Each corner post of an outdoor steel cabinet needs a foot that takes a castor for rolling and a jack screw for standing. Take the post's axis at its lower end as datum: the post is 40 x 40 mm tube, and two 40 mm wide frame rails run from it along +x and +y with their undersides level with its end. The castor has an M12 stem, 12 mm long, on the datum axis; the jack screw is M20 x 1.5 and stands at x = 70, y = 70. If the cabinet rocks on two feet, one jack carries 2.7 kN upward. The foot stands in rain splash, and 800 are needed a year.

The foot must carry two threads and bring the jack's force into the post and rails. I make it a flat plate of S235, which welds to the post, laser-cut and then drilled and tapped in a jig.

It is 120 mm square and flush with the post's two outer faces. It therefore lies under both rails, and the jack presses it against them.

Thickness comes from the threads. At 12 mm the castor's stem is engaged over its full length, and the jack has eight turns. Bending is then no concern: even if one rail alone supported it, the lever from rail edge to jack is 50 mm, and 2,700 x 50 / (120 x 12² / 6) = 47 MPa.

The jack's hole keeps 20 mm of plate between its edge and the two free sides. The corners have a 4 mm radius. The plate is powder coated together with the welded cabinet.

The model, in FreeCAD:

```python
"""Foot plate."""

import FreeCAD as App
import Part
from FreeCAD import Vector

TUBE = 40
FOOT_PLATE = 120
FOOT_T = 12
ANCHOR_OFF = 70
JACK_D = 20

near = -TUBE / 2
plate = Part.makeBox(FOOT_PLATE, FOOT_PLATE, FOOT_T, Vector(near, near, -FOOT_T))
corners = [e for e in plate.Edges if abs(e.CenterOfMass.z + FOOT_T / 2) < 1e-6]
plate = plate.makeFillet(4, corners)

holes = [
    Part.makeCylinder(12 / 2, FOOT_T, Vector(0, 0, -FOOT_T)),
    Part.makeCylinder(JACK_D / 2, FOOT_T, Vector(ANCHOR_OFF, ANCHOR_OFF, -FOOT_T)),
]
plate = plate.cut(holes)

result = plate
Part.show(result)
```
